Spare balance plates for a camera crane travel in two racks on its dolly, and each rack lifts off with a handle at either side. The handle joins a flat upright side of 3 mm mild steel sheet. Transport straps hang from it as well. A full rack weighs about 64 kg, and although the crew should empty it first, two people may lift it full, with 315 N upward on each handle. Hands may be gloved. The racks live on set and in vans, and 80 handles a year are needed.

A bent rod needs no tooling of its own and welds straight to the sheet, so the handle is a U of 10 mm round mild steel. Its grip lies level, 480 mm above the floor, where the rack's side is over 160 mm wide. The legs are 135 mm apart and reach 60 out to the rod's middle. A slit hose, 20 mm across and 105 long, is pushed over the grip after coating; it is a bought piece, which the model leaves out. That leaves 50 mm behind the grip and 125 between the legs: room for a strap or for a gloved hand, which needs about 45 by 110.

An upright U of bare 8 mm rod, with legs 76 mm apart and 32 out, would be smaller and lighter. But it would leave only 28 mm by 68, which takes three bare fingers and no glove. Its grip would also run the way of the lift, so a hand would slide up it until one finger under the upper leg carried the load, and the bare rod would cut into it.

The upward pull bends both legs. Taken as plain cantilevers, each sees 157 N × 60 mm = 9.4 N m, and a 10 mm rod has a modulus of 98 mm³. The stress of 96 MPa is under half the yield of S235. The grip itself sees at most 315 N × 135 mm / 4 = 10.6 N m, or 108 MPa, which is under half as well.

Welded on end, such a leg would put 6 × 9.4 N m / (2π × 5 mm × (3 mm)²) = 200 MPa into the sheet, and more near its free edge, against a yield of 235. So each leg also turns down along the sheet, lies on it for 60 mm below the bend and is welded there on both sides. The sheet then takes a push and a pull of 9.4 N m / 50 mm = 190 N, which bend it by about 95 N mm per mm of width, or 63 MPa.

The bends have a 15 mm centre-line radius, 1.5 times the rod, so they form cold. Powder coating follows after the welding, over handle and rack together.

The part in CadQuery (millimetres):

```python
"""Rack handle."""

import cadquery as cq

RACK_HANDLE = (215, 480, 135)  # the grip's middle, from the dolly's middle line and from the floor, and the legs' distance


def bent(d, corners, radius):
    """Rod along corners."""
    path = cq.Wire.makePolygon([cq.Vector(*p) for p in corners]).fillet(radius)
    return cq.Workplane("ZX", origin=corners[0]).circle(d / 2).sweep(path)


half = RACK_HANDLE[2] / 2
# x = 0 is the rack's side and y is up; below its bend each foot lies on the sheet for 60
handle = bent(10, [(5, -75, -half), (5, 0, -half), (60, 0, -half), (60, 0, half), (5, 0, half), (5, -75, half)], 15)

result = handle
```
